Front end piece of a 3.5 kg servo motor that gets hosed down (IP66). It mounts the motor and carries its front bearing.

Datum: joint face with the motor body, on the shaft axis; plus is forward, X across.

- Mounting face at +9, IEC 60072 FF75: pilot 60 j6 × 2.5, four M5 on a 75 circle at 45°.
- Body: 69.5 square, bored 58 for a depth of 7.8. Four M3 screws come out of it at (±31, ±17.9), 5.5 past the datum, and a 2.5 pin at (−32, 0), 4 past.
- Bearing 6202 (35 × 11) from −10 to +1, held both ways, 370 N radial.
- Lip seal 25 × 5 from +3 to +8, changed from the front.
- The shaft's retaining ring, 22.6 across when spread, also goes in from the front.
- A pulley stops on the shaft's shoulder at +9 and must run clear.
- Windings begin at −14.5.

3,000 a year.

The shape is a plate with two rings behind it, one for the bearing and one to centre the body. At 3,000 a year I die-cast it in A380 and turn only the seats and faces. Between the rings the casting is hollow down to a 4.5 mm front wall.

The spigot is 57.96 across and 6.8 long. Its groove squeezes a 1.5 mm O-ring to about 1.15. The bearing ring reaches back to −13, 1.5 short of the windings, which leaves room for a 37 mm groove and a retaining ring behind the bearing. In front, the bearing meets a shoulder bored 30.

Between bearing and seal stands a web 1 mm thick. It stops the seal, and its 23 mm bore lets the spread shaft ring through. The face inside the pilot lies at +8, so a pulley clears it by 1 mm. That holds for a hub up to 50 across: the pilot is 53 wide inside and stands 2.5 past the shaft's shoulder, so a wider pulley needs a narrower hub that carries it beyond +11.5. The M3 threads are 6.3 deep and blind, so they open no way for water.

The model, in FreeCAD:

```python
"""Flange."""

import math

import FreeCAD as App
import Part
from FreeCAD import Vector

TRANSITION_AT = 98.5
FLANGE_AT = 240
FACE_AT = 249
DRAFT = 1.5  # die castings, outside
STOCK = 0.5  # on cast faces that are machined
LEAD = 0.5  # lead-in chamfers
TAP_RUN = 0.8  # thread beyond a screw's tip
DRILL_RUN = {2.5: 0.8, 3: 1, 4: 2}  # drilled hole beyond a thread
CORE = {2.5: 2.05, 3: 2.5, 4: 3.3, 6: 5.25}  # tap drills
CORD_GROOVE_W = 2
CORD_GROOVE_DEEP = 1.15
TIE_SCREWS = [(x, y) for x in (-31, 31) for y in (-17.9, 17.9)]
TIE_SCREW_L = 115
SPIGOT_D = 58
SPIGOT_PLAY = 0.04
SPIGOT_L = 6.8
SPIGOT_GROOVE = 1.5  # from the joint face to the O-ring groove
PIN_D = 2.5  # spring pins ISO 8752
DOWEL_AT = (-32, 0)  # one clocks each of the body's joints
DOWEL_L = 8
DOWEL_HOLE = (PIN_D + 0.1, DOWEL_L / 2 + 0.5)  # in the flange: diameter, depth
TIE_SEAT = 32
TIE_THREAD = TRANSITION_AT + TIE_SEAT + TIE_SCREW_L - FLANGE_AT + TAP_RUN
FLANGE = 70
FLANGE_R = 4
FLANGE_T = FACE_AT - FLANGE_AT
BOLT_CIRCLE = 75
BOLT_HOLE = 5.8
PILOT_D = 60
PILOT_H = 2.5
RECESS = 1  # of the seal and the face round it behind the shaft's shoulder, so that a pulley's hub runs clear
FLANGE_WALL = 4.5
FLANGE_FLOOR = FLANGE_T - RECESS - FLANGE_WALL
HUB_L = 13
FLANGE_STOCK = 0.25
FRONT_BEARING = (15, 35, 11, 21.4)
FRONT_BEARING_AT = 230
FRONT_BEARING_END = FRONT_BEARING_AT + FRONT_BEARING[2]
BORE_RING = (37, 1.5)  # DIN 472 35: groove and thickness
RING_PLAY = 0.1
LIP_SEAL = (25, 5)  # DIN 3760 AS 15 x 25 x 5
LIP_SEAL_AT = FACE_AT - RECESS - LIP_SEAL[1]
SHOULDER_BORE = 30
WEB_BORE = 23  # the shaft's circlip passes it, spread over the bearing seat
WEB_T = 1


def polar(r, angle):
    return r * math.cos(math.radians(angle)), r * math.sin(math.radians(angle))


BOLTS = [polar(BOLT_CIRCLE / 2, 45 + 90 * k) for k in range(4)]


def outline(points):
    """A closed wire in XY. A point's third number rounds that corner."""
    corners = [Vector(p[0], p[1], 0) for p in points]
    nodes = []
    for i, p in enumerate(points):
        corner = corners[i]
        if len(p) == 2:
            nodes.append((corner,))
            continue
        r = p[2]
        a = (corners[i - 1] - corner).normalize()
        b = (corners[(i + 1) % len(corners)] - corner).normalize()
        half = a.getAngle(b) / 2
        run = r / math.tan(half)
        middle = corner + (a + b).normalize() * (r / math.sin(half) - r)
        nodes.append((corner + a * run, middle, corner + b * run))
    edges = []
    for before, node in zip(nodes[-1:] + nodes[:-1], nodes):
        edges.append(Part.LineSegment(before[-1], node[0]).toShape())
        if len(node) == 3:
            edges.append(Part.Arc(*node).toShape())
    return Part.Wire(edges)


def spin(points):
    """Revolves a profile of (radius, height) about Z."""
    face = Part.Face(outline(points))
    face.rotate(Vector(0, 0, 0), Vector(1, 0, 0), 90)
    return face.revolve(Vector(0, 0, 0), Vector(0, 0, 1), 360)


def ring(bore, outside, z0, z1):
    return spin([(bore / 2, z0), (outside / 2, z0), (outside / 2, z1), (bore / 2, z1)])


def tapped(points, d, depth):
    """Blind tapped holes up from the joint face: the thread, the drilled run and the drill's point."""
    r, end = CORE[d] / 2, depth + DRILL_RUN[d]
    hole = spin([(0, 0), (0, end + 0.6 * r), (r, end), (r, depth), (d / 2, depth), (d / 2, 0)])
    return [hole.translated(Vector(x, y, 0)) for x, y in points]


def blind(points, d, depth):
    """Plain drilled holes up from the joint face, with the drill's point."""
    hole = spin([(0, 0), (0, depth + 0.3 * d), (d / 2, depth), (d / 2, 0)])
    return [hole.translated(Vector(x, y, 0)) for x, y in points]


def through(points, d):
    """Plain holes along Z, through the whole piece."""
    return [Part.makeCylinder(d / 2, 400, Vector(x, y, -200)) for x, y in points]


def spigot_groove(z, way):
    """The O-ring groove of a motor spigot that stands on height z."""
    a, b = sorted((z + way * SPIGOT_GROOVE, z + way * (SPIGOT_GROOVE + CORD_GROOVE_W)))
    return ring(SPIGOT_D - 2 * CORD_GROOVE_DEEP, SPIGOT_D + 2, a, b)


def rounded_square(side, r, z):
    h = side / 2
    wire = outline([(-h, -h, r), (h, -h, r), (h, h, r), (-h, h, r)])
    return wire.translated(Vector(0, 0, z))


def flange_casting():
    rear, front, tip = -FLANGE_STOCK, FLANGE_T + FLANGE_STOCK, -HUB_L - STOCK
    floor, seat, spigot = FLANGE_FLOOR, FRONT_BEARING_END - FLANGE_AT - STOCK, -SPIGOT_L - STOCK
    face, web = FLANGE_T - RECESS, LIP_SEAL_AT - FLANGE_AT - WEB_T - STOCK
    inset = (front - rear) * math.tan(math.radians(DRAFT))
    plate = Part.makeLoft([rounded_square(FLANGE, FLANGE_R, rear),
                           rounded_square(FLANGE - 2 * inset, FLANGE_R - inset, front)], True, True)
    plate = plate.cut(through([(0, 0)], SPIGOT_D))
    hub = spin([(17.2, tip), (20.5, tip), (21.3, floor, 1.5), (25.2, floor, 1), (25.9, spigot), (29.3, spigot), (29.5, rear, 0.5), (32, rear), (32, front),
                (30.5, front, 0.5), (30.3, front + PILOT_H), (26.8, front + PILOT_H), (26.4, face, 1), (12.2, face), (11.9, floor, 0.5), (10.5, floor),
                (10.7, web), (14.4, web, 0.5), (14.6, seat), (16.5, seat, 0.5)])
    cores = [Part.makeCone(BOLT_HOLE / 2 - 0.8, BOLT_HOLE / 2 - 0.3, front - rear, Vector(x, y, rear))
             for x, y in BOLTS]  # cored, and drilled to size
    return plate.fuse(hub).removeSplitter().cut(cores)


def flange_bore():
    """Bearing seat, shoulder, web and seal seat, from the rear."""
    r, seat, seal, face = FRONT_BEARING[1] / 2, FRONT_BEARING_END - FLANGE_AT, LIP_SEAL_AT - FLANGE_AT, FLANGE_T - RECESS
    return [(r + LEAD, -HUB_L), (r, LEAD - HUB_L), (r, seat), (SHOULDER_BORE / 2, seat), (SHOULDER_BORE / 2, seal - WEB_T),
            (WEB_BORE / 2, seal - WEB_T), (WEB_BORE / 2, seal), (LIP_SEAL[0] / 2, seal), (LIP_SEAL[0] / 2, face - LEAD),
            (LIP_SEAL[0] / 2 + LEAD, face)]


def spigot_profile(z, way):
    """A turned motor spigot that stands on height z: its lead-in and its side."""
    r = (SPIGOT_D - SPIGOT_PLAY) / 2
    return [(r - LEAD, z + way * SPIGOT_L), (r, z + way * (SPIGOT_L - 2 * LEAD)), (r, z)]


flange, top = flange_casting(), FLANGE_T + PILOT_H
flange = flange.cut(spin([(23, -SPIGOT_L), *spigot_profile(0, -1), (60, 0), (60, -20), (0, -20), (0, -HUB_L), (23, -HUB_L)]))
flange = flange.cut(spin([(0, top), (PILOT_D / 2 - LEAD, top), (PILOT_D / 2, top - LEAD), (PILOT_D / 2, FLANGE_T), (60, FLANGE_T), (60, 20), (0, 20)]))
flange = flange.cut(spin([(0, -HUB_L), *flange_bore(), (0, FLANGE_T - RECESS)]))
flange = flange.cut(spigot_groove(0, -1))
groove = FRONT_BEARING_AT - FLANGE_AT
flange = flange.cut(ring(30, BORE_RING[0], groove - BORE_RING[1] - RING_PLAY, groove))
flange = flange.cut(through(BOLTS, BOLT_HOLE))
flange = flange.cut(tapped(TIE_SCREWS, 3, TIE_THREAD))
flange = flange.cut(blind([DOWEL_AT], *DOWEL_HOLE))

result = flange.removeSplitter()
Part.show(result)
```
